The hub of a 65 mm rover wheel for indoor use, pushed on its shaft by hand and pulled off for service. Zero is the tyre's middle plane, with outboard positive. The shaft, 5.4 mm in diameter and 3.7 mm across its flats, ends at -11.5 mm. A frame plate with a 9.4 mm hole round the shaft has its face at -17.5 mm, and the gearbox behind it starts at -20.5 mm. Bolt heads on the plate reach -15.1 mm. The tyre is 26 mm wide, with two beads of 48.1 mm inside diameter, each from 8.5 to 11.5 mm off the middle. The wheel carries 5 N and, jammed, 0.25 N m; pressing it on should take less than 100 N. Yearly need: 8,000.

The shaft stops well short of the wheel's middle, so a long boss has to reach in for it. At 7.8 mm in diameter it enters the plate's hole and ends at -19 mm. That gives a socket 7.5 mm deep and still clears the gearbox by 1.5 mm.

ABS is moulded in one piece. The socket is only 0.02 mm tight, and four small ribs, 0.08 mm tight, crush as the wheel goes on. They keep the grip when a socket comes out large, without a high pressing force.

The tyre's seat is 49.6 mm in diameter, which stretches the beads by 3%, between two flanges of 53 mm. The flanges are undercuts, so the mould needs two slides. A step inside the barrel has a matching well outside, which keeps the wall near 1.7 mm.

Five domed spokes, hollow from behind with 1.5 mm walls, join rim and boss. The five studs round the cap are decoration.

CAD program (CadQuery, mm):

```python
"""Hub. z points outboard from the wheel's middle plane."""

import cadquery as cq
from math import atan2, cos, hypot, pi, radians, sin, tan

BOTH = (-1, 1)
DRAFT = 1
WHEEL_W = 26
WHEEL_GAP = 4.5  # from the outer plate, which clears the bolt heads
RIM_D, RIM_FLANGE, RIM_BORE, RIM_EDGE = 53, 1.5, 46, 0.6
LEDGE_BORE, LEDGE_AT = 43, (-6, 8.5)  # the barrel steps in between these heights
WELL_WALL = 1.7  # round the step, under the tyre
BEAD_D = 49.6
SPOKES, SPOKE_TIP, SPOKE_VALLEY, SPOKE_BLEND = 5, 6, 11, 3
SPOKE_FACE, SPOKE_BACK = 12, 2  # heights over the wheel's middle plane
SPOKE_FALL, SPOKE_WALL = 2, 1.5  # the face falls toward the rim
DISH_D, DISH_FLOOR, CAP_D, CAP_TOP = 18, 7.5, 11, 9.3
STUD_D, STUD_H, STUD_CIRCLE = 2.2, 1.2, 12.2  # mock wheel nuts round the cap
BOSS_D, BOSS_CORE = 7.8, 3.4  # the hub's boss on the shaft
SOCKET_DEPTH, SOCKET_PRESS = 7.5, 0.02
GATE_ROOM = (5, 1.8, 0.7)  # a slot in the socket's floor for the gate's stub on the shaft's tip
RIB_R, RIB_CRUSH = 0.5, 0.08  # four crush ribs keep the grip when the socket comes out large; it goes on with under 100 N
BOX_T = 19
SHAFT_D = 5.4
SHAFT_FLATS = 3.7
SHAFT_L = 37
ARCH_T = 3
WHEEL_AT = BOX_T / 2 + ARCH_T + WHEEL_GAP + WHEEL_W / 2  # the wheel's middle, from the gearbox's seam


def polar(radius, angle):
    return radius * cos(angle), radius * sin(angle)


def turned(points):
    """A profile of (radius, z) points, revolved about z."""
    return cq.Workplane("XZ").polyline(points).close().revolve(360, (0, 0), (0, 1))


def cone(bottom, top, height, z):
    return cq.Workplane(obj=cq.Solid.makeCone(bottom, top, height, cq.Vector(0, 0, z)))


def flatted(diameter, flats):
    """A circle with two flats, which face y."""
    return cq.Sketch().circle(diameter / 2).rect(diameter + 1, flats, mode="i")


def star(inset):
    """The five spokes, running on into the rim."""
    half = pi / SPOKES
    valley_x, valley_y = polar(SPOKE_VALLEY, half)
    lean = atan2(valley_y - SPOKE_TIP / 2, RIM_BORE / 2 - valley_x)
    valley = SPOKE_VALLEY - inset / sin(half + lean)
    end = RIM_BORE / 2 + 1 - 1.8 * inset
    width = valley * sin(half) - (end - valley * cos(half)) * tan(lean)
    points = []
    for k in range(SPOKES):
        turn, corner = 2 * half * k, atan2(width, end)
        points += [polar(hypot(end, width), turn - corner), polar(hypot(end, width), turn + corner), polar(valley, turn + half)]
    reach = SPOKE_VALLEY + 1
    valleys = cq.selectors.BoxSelector((-reach, -reach, -1), (reach, reach, 1))
    return cq.Sketch().polygon(points + points[:1]).vertices(valleys).fillet(SPOKE_BLEND + inset)


def spokes(inset):
    """The star, domed toward the middle; with an inset, the room inside it."""
    top = SPOKE_FACE - inset
    dome = turned([(SPOKE_VALLEY + 3, top), (RIM_D / 2, top), (RIM_D / 2, top - SPOKE_FALL)])
    return (
        cq.Workplane("XY", origin=(0, 0, SPOKE_BACK))
        .placeSketch(star(inset))
        .extrude(top - SPOKE_BACK, taper=DRAFT)
        .cut(dome.rotate((0, 0, 0), (0, 0, 1), 180 / SPOKES))
    )


side, slope = WHEEL_W / 2, tan(radians(DRAFT))
bore, bead, flange = RIM_BORE / 2, BEAD_D / 2, side - RIM_FLANGE
ledge, (low, high) = LEDGE_BORE / 2, LEDGE_AT
shaft_tip = SHAFT_L / 2 - WHEEL_AT
boss_end = shaft_tip - SOCKET_DEPTH
underside = DISH_FLOOR - SPOKE_WALL
rib_x, rib_y = ((across - RIB_CRUSH) / 2 + RIB_R for across in (SHAFT_D, SHAFT_FLATS))


def drafted(radius, z):
    return radius + abs(z - SPOKE_BACK) * slope, z


# spokes, cored out from behind
hub = spokes(0).cut(spokes(SPOKE_WALL))

# the dish in the middle, with its cap
hub = hub.union(cone(DISH_D / 2 + SPOKE_WALL + 0.4, DISH_D / 2 + SPOKE_WALL + 0.6, SPOKE_FACE - underside, underside))
hub = hub.cut(turned([(0, CAP_TOP), (CAP_D / 2 - 0.4, CAP_TOP), (CAP_D / 2, CAP_TOP - 0.4), (CAP_D / 2 + 0.2, DISH_FLOOR),
                      (DISH_D / 2 - 0.6, DISH_FLOOR), (DISH_D / 2, SPOKE_FACE), (0, SPOKE_FACE)]))
stud = cq.Solid.makeCone(STUD_D / 2, STUD_D / 2 - 0.1, STUD_H)
studs = (
    cq.Workplane("XY", origin=(0, 0, DISH_FLOOR))
    .polarArray(STUD_CIRCLE / 2, 0, 360, SPOKES)
    .eachpoint(lambda loc: stud.moved(loc), True)
)
hub = hub.union(studs)

# rim, with a step in its barrel and a well behind the step
rim_points = [drafted(ledge, SPOKE_BACK), drafted(ledge, high), drafted(bore, high), drafted(bore, side - 1.5), (bore + 1.3, side),
              (RIM_D / 2, side), (RIM_D / 2, flange + 0.1), (bead, flange), (bead, -flange), (RIM_D / 2, -flange - 0.1),
              (RIM_D / 2, -side), (bore + 1.3, -side), drafted(bore, 1 - side), drafted(bore, low), drafted(ledge, low)]
rim = cq.Sketch().polygon(rim_points + rim_points[:1]).vertices(">X and (>Y or <Y)").fillet(RIM_EDGE)
hub = hub.union(cq.Workplane("XZ").placeSketch(rim).revolve(360, (0, 0), (0, 1)))
hub = hub.cut(turned([(ledge + WELL_WALL, low + WELL_WALL + 0.3), (bead, low + WELL_WALL), (RIM_D / 2, 0),
                      (bead, high - WELL_WALL), (ledge + WELL_WALL, high - WELL_WALL - 0.3)]))

# boss, with the socket for a TT gearmotor shaft
hub = hub.union(cone(BOSS_D / 2, BOSS_D / 2 + (underside - boss_end) * slope, underside - boss_end, boss_end))
socket = (
    cq.Workplane("XY", origin=(0, 0, boss_end))
    .placeSketch(flatted(SHAFT_D - SOCKET_PRESS, SHAFT_FLATS - SOCKET_PRESS))
    .extrude(SOCKET_DEPTH)
)
hub = hub.cut(socket)
mouth = hub.faces("<Z").val().innerWires()[0]
hub = hub.newObject(mouth.Edges()).chamfer(0.4)
ribs = (
    cq.Workplane("XY", origin=(0, 0, boss_end + 0.6))
    .pushPoints([(x, y) for way in BOTH for x, y in ((way * rib_x, 0), (0, way * rib_y))])
    .circle(RIB_R)
    .extrude(SOCKET_DEPTH - 0.6)
    .faces("<Z")
    .edges()
    .chamfer(0.3)
)
hub = hub.union(ribs)
hub = hub.cut(cone(BOSS_CORE / 2, BOSS_CORE / 2 - 0.2, CAP_TOP - SPOKE_WALL - shaft_tip, shaft_tip))
hub = hub.cut(cq.Workplane("XY", origin=(0, 0, shaft_tip)).box(*GATE_ROOM, centered=(True, True, False)))

result = hub
```
